- Closes one end of a mower's electrics box and is the air inlet for its cooling fan.
- Datum: the box's lower front corner, seen from the end.
- Box body: 2 mm sheet, welded to this part. It runs up the front, along the floor to 163.5 back and up a low rear sill. Its lower bends have a 4 mm outside radius.
- Lid: its underside lies 208.5 up. It slopes down at 45 degrees from about 84 back to meet the rear face about 129 up.
- Fan: 92 mm square, on the inside with a mesh filter, centred 81 back and 91 up. Four M4 screws on an 82.5 square.
- Fingers and stalks must stay out of the blades.
- Rain and grass dust. 1,000 a year.

This is a flat closing plate with a rain hood welded on. One laser cut makes all of the plate: outline, grille and screw holes. A separate fan guard would only add a part. I use 2 mm DC01, the same gauge as the body it is welded to.

The outline follows the body and lid. The lower corners have the bends' 4 mm radius, so the weld meets no step. The top edge is 208 mm up, half a millimetre under the lid, and the rear corner is cut at 45 degrees to follow the slope.

The grille is nine curved slots, three in each third of the circle, at radii of 13, 25 and 37 mm. They are 6.5 mm wide, which stops a finger, and the mesh behind them keeps fingertips and stalks off the blades. Together they open about 2,670 mm², roughly half the fan's swept ring. The metal left between the thirds ties the rings to the plate. Four 4.5 mm holes take the fan's screws. The plate and the hood's pieces are small enough to tumble before they are welded, which takes the burrs off.

Bare slots don't keep rain out: all nine open straight outward, and the fan draws drops in through the mesh. So a hood of 1.5 mm DC01 is welded over the grille, open only below. It is a bent strip with a flat front, and its welds run unbroken, so that no water creeps in at a seam. Its roof is a half-round of 44 mm inside radius about the fan's centre. The lowest slots reach 40 mm below that centre, so the hood runs down to 45 mm below it. Its sides slant in from the ends of the half-round to 60 mm apart at the mouth, and its front stands 50 mm clear of the plate. The mouth of 60 x 50 mm gives 3,000 mm², more than the slots, and the hood leaves the fan's screws free: it passes the middles of the lower two at 8 mm.

The part in CadQuery (millimetres):

```python
"""Right box side, with the fan's grille and its rain hood. Drawn with x toward the rear and y up, from the mower's origin:
the box's lower front corner lies at (328, 302), and the middle of the plate's thickness on z = 0.
The box's outside, where the hood stands, is toward -z."""

import math
import cadquery as cq

M4_HOLE = 4.5
FRAME_REAR = 328
COVER_T = 2
COVER_TOP = 512
BOX_T = 2
BOX_BOTTOM = 302
BOX_REAR = 493
BOX_SLOPE = 80  # of the lid, at 45 degrees
LID_T = 1.5
FAN_Y = 409
FAN_Z = 393
FAN_P = 82.5
HOOD_T, HOOD_R, HOOD_DEPTH = 1.5, 44, 50  # sheet, inside radius of the roof, and room between plate and front
HOOD_DROP, HOOD_MOUTH = 45, 60  # the mouth's depth below the fan's centre, and its width
SLOT_W = 6.5


def polar(radius, angle):
    """The point at that radius and angle (in degrees) round the origin."""
    return radius * math.cos(math.radians(angle)), radius * math.sin(math.radians(angle))


top, rear = COVER_TOP - COVER_T, BOX_REAR - LID_T

# One third of the grille, round the origin
sector = cq.Workplane("XY")
for radius, gap in ((13, 26), (25, 14), (37, 9)):
    inner, outer = radius - SLOT_W / 2, radius + SLOT_W / 2
    sector = (
        sector.moveTo(*polar(outer, gap))
        .threePointArc(polar(outer, 60), polar(outer, 120 - gap))
        .tangentArcPoint(polar(inner, 120 - gap), relative=False)
        .threePointArc(polar(inner, 60), polar(inner, gap))
        .tangentArcPoint(polar(outer, gap), relative=False)
        .close()
    )
sector = sector.extrude(BOX_T, both=True)

side = (
    cq.Workplane("XY")
    .polyline([
        (FRAME_REAR, BOX_BOTTOM),
        (rear, BOX_BOTTOM),
        (rear, top - BOX_SLOPE + 0.5),
        (rear - BOX_SLOPE + 0.5, top),
        (FRAME_REAR, top),
    ])
    .close()
    .extrude(BOX_T / 2, both=True)
    .edges("|Z")
    .edges("not (<X and >Y)")  # the upper front corner stays sharp
    .fillet(2 * BOX_T)
    .faces(">Z")
    .workplane(origin=(FAN_Y, FAN_Z, 0))
    .rarray(FAN_P, FAN_P, 2, 2)
    .hole(M4_HOLE)
)
for angle in (90, 210, 330):
    side = side.cut(sector.rotate((0, 0, 0), (0, 0, 1), angle).translate((FAN_Y, FAN_Z, 0)))

# Rain hood, open only below: its outside, then the room within
lean, r = math.atan2(HOOD_R - HOOD_MOUTH / 2, HOOD_DROP), HOOD_R + HOOD_T
foot, shoulder = HOOD_MOUTH / 2 + HOOD_T / math.cos(lean), -HOOD_T * math.tan(lean / 2)
hood = (
    cq.Workplane("XY", origin=(FAN_Y, FAN_Z, -BOX_T / 2 - HOOD_DEPTH - HOOD_T))
    .moveTo(foot, -HOOD_DROP)
    .lineTo(r, shoulder)
    .lineTo(r, 0)
    .threePointArc((0, r), (-r, 0))
    .lineTo(-r, shoulder)
    .lineTo(-foot, -HOOD_DROP)
    .close()
    .extrude(HOOD_DEPTH + HOOD_T)
)
room = (
    cq.Workplane("XY", origin=(FAN_Y, FAN_Z, -BOX_T / 2 - HOOD_DEPTH))
    .moveTo(HOOD_MOUTH / 2, -HOOD_DROP)
    .lineTo(HOOD_R, 0)
    .threePointArc((0, HOOD_R), (-HOOD_R, 0))
    .lineTo(-HOOD_MOUTH / 2, -HOOD_DROP)
    .close()
    .extrude(HOOD_DEPTH)
)

result = side.union(hood.cut(room))
```
